- Job: back the seam where the upper and lower body shells of a small drone meet along the right leading edge. Each shell is only 0.85 mm thick there.
- Datum: nose tip; x to the right, stations aft, heights from the seam plane.
- The inside of the leading edge runs through x/station 10/2, 50/30, 80/104, 100/183, 130/238 and 165/267.
- About 3 mm behind that edge, the shells' inner faces stand at +9.4 and -12.4 near x = 10, at +16 and -18 near x = 80, and at +6.4 and -5.0 near x = 160.
- A block in the nose ends at x = 9; a rib's inner face stands at x = 166.9. A bulkhead between stations 54.5 and 57.5 ends at x = 61.
- Leave 0.15 mm for adhesive against both shells.
- Loads: air pressure of about 200 Pa and knocks in handling.
- Outdoors, surfaces to 50 °C. 200 a year.

Two 0.85 mm edges give almost nothing to bond end to end, so the strip gives each shell a face to lap onto. That face reaches up to 7 mm from the seam. Out to about x = 120 below the seam and x = 140 above it, the shells stand further from it than that and the strip stops at 7 mm; further out it fills the space between them, less 0.15 mm for adhesive.

It starts 0.4 mm behind the inside of the edge, which leaves room for a bead of adhesive, and ends 3 mm behind it. The run from x = 10 to 165 clears the nose block by 1 mm and the rib by 1.9 mm. The strip's back passes the bulkhead's corner at about 1.4 mm, so it can't be made much deeper there.

The strip curves in plan while its section changes all along, so no flat stock or straight profile fits. Powder-printed PA12 makes that shape without a tool and is tough enough for knocks.

CAD program (FreeCAD, mm):

```python
"""Right nose strip. y points forward, so y = -station; the seam lies in the chord plane, at z = 0."""

import math
import FreeCAD as App
import Part
from FreeCAD import Vector

TOP, BELLY = 1, -1
SPAN, FIN_T = 2000, 2.5
ROOT, TIP = 170, SPAN / 2 - FIN_T
ROOT_LE, ROOT_TE, TIP_LE, TIP_TE = 270, 672, 727, 929
WEDGE, STRAIGHT, LAND = 0.085, 0.7, 0.3  # 10% aerofoil, straight behind 70% of the chord
CAMBER = 9  # reflexed; it runs out toward the tip, which gives the washout
BOND = 0.15
PLINTH = 10
SEAM_LAP = 7
SEAM_BEAD = 0.4
SEAM_DEPTH = 3
NOSE_SEAM = (10, 165)
ROW = 10
CREST = 0.31
BODY_ROWS = [
    (0, 881, 0, 60, 80), (2, 879, 0, 60, 80), (6, 875, 0, 59, 79), (12, 868, 0, 57, 77), (20, 858, 0, 55, 74),
    (30, 842, 0.05, 50, 68), (43, 820, 0.15, 43, 59), (62, 794, 0.3, 33, 47), (102, 766, 0.5, 23, 33),
    (151, 740, 0.7, 14, 21), (184, 720, 0.85, 8, 12), (209, 704, 0.95, 4, 6), (225, 692, 1, 2, 3), (238, 684, 1, 1, 1),
    (249, 677, 1, 0, 0), (257, 673, 1, 0, 0), (264, 671, 1, 0, 0), (ROOT_LE, ROOT_TE, 1, 0, 0)]
POD_TAPER = {TOP: 0.45, BELLY: 0.55}


def row(x):
    """Leading edge, trailing edge, share of aerofoil and pod heights at x: a smooth curve along the rows, straight on the panel."""
    x = abs(x)
    if x >= ROOT:
        f = (x - ROOT) / (TIP - ROOT)
        return ROOT_LE + f * (TIP_LE - ROOT_LE), ROOT_TE + f * (TIP_TE - ROOT_TE), 1, 0, 0
    rows = [BODY_ROWS[1], *BODY_ROWS, [2 * b - a for a, b in zip(*BODY_ROWS[-2:])]]
    k, f = int(x // ROW), x % ROW / ROW
    weights = ((1 - f) ** 3, 3 * f ** 3 - 6 * f * f + 4, -3 * f ** 3 + 3 * f * f + 3 * f + 1, f ** 3)
    return [sum(w * v for w, v in zip(weights, column)) / 6 for column in zip(*rows[k:k + 4])]


def station(x, t):
    """The station at the share t of the chord."""
    le, te = row(x)[:2]
    return le + t * (te - le)


def ordinate(x, t, side):
    """How far the inside of the skin stands from the chord plane at the share t of the chord."""
    le, te, share, above, below = row(x)
    v = min(t / STRAIGHT, 1)
    camber = CAMBER * min((TIP - abs(x)) / (TIP - ROOT), 1)
    foil = (1 - t) * ((te - le) * WEDGE * math.sqrt(v * (2 - v)) + side * camber * 27 / 4 * v * (1 - v) ** 2)
    u = abs(t - CREST) / (CREST if t < CREST else 1 - CREST)
    pod = math.sqrt(max(1 - u * u, 0)) if t < CREST else (1 - POD_TAPER[side] * u * u) * math.sqrt(max(1 - u ** 20, 0))
    return LAND + share * foil + (above if side == TOP else below) * pod


def aerofoil(x, side, out):
    """Points of half the section at x, from nose to tail, `out` outside the skin's inside."""
    n = 30
    shares = [min((k / n) ** 2 * (2.8 - 1.8 * k / n), 1) for k in range(n + 1)]
    line, inboard, outboard = ([Vector(x, -station(x + dx, t), side * ordinate(x + dx, t, side)) for t in shares] for dx in (0, -0.5, 0.5))
    points = []
    for k, point in enumerate(line):
        along = (line[min(k + 1, n)] - line[k - 1]).normalize() if k else Vector(0, 0, side)
        normal = Vector(0, along.z, -along.y) * side
        points.append(point + normal * (out * math.hypot(1, (outboard[k] - inboard[k]).dot(normal))))
    points[-1] += Vector(0, -0.8, -0.95 * side) * (out * abs(normal.z))  # bevel of the trailing edge
    return points


def half_section(points, side, foot):
    """A spline through the points, closed `foot` beyond the chord plane."""
    front, back = (Vector(p.x, p.y + way * max(foot, 0) / 10, -side * foot) for p, way in ((points[0], 1), (points[-1], -1)))
    curve = Part.BSplineCurve()
    curve.interpolate(Points=points, Parameters=[float(k) for k in range(len(points))])
    rim = Part.makePolygon([points[-1], back, front, points[0]])
    return Part.Wire([curve.toShape(), *rim.Edges])


def body_form(side, out, foot, reach):
    count = round(4 * reach / ROW)
    sections = [half_section(aerofoil(reach * (2 * k / count - 1), side, out), side, foot) for k in range(count + 1)]
    return Part.makeLoft(sections, True, False, False, 8)


def seam_strip(t, inner, outer):
    """Both shells lap onto it and are bonded there, along the leading (t = 0) or the trailing edge (t = 1)"""
    aft, runs = 1 - 2 * t, range(inner, outer + 1, 5)
    edges = [[Vector(x, -station(x, t) - aft * depth * math.hypot(1, station(x + 0.5, t) - station(x - 0.5, t)), 0) for x in runs] for depth in (SEAM_BEAD, SEAM_DEPTH)]
    outline = []
    for points, k in zip(edges, (-1, 0)):
        curve = Part.BSplineCurve()
        curve.interpolate(points)
        outline += [curve.toShape(), Part.makeLine(edges[0][k], edges[1][k])]
    face = Part.Face(Part.Wire(outline))
    top, belly = (
        face.extrude(Vector(0, 0, side * SEAM_LAP)).common(body_form(side, -BOND, PLINTH, ROOT + ROW))
        for side in (TOP, BELLY))
    return top.fuse(belly).removeSplitter()


result = seam_strip(0, *NOSE_SEAM)
Part.show(result)
```
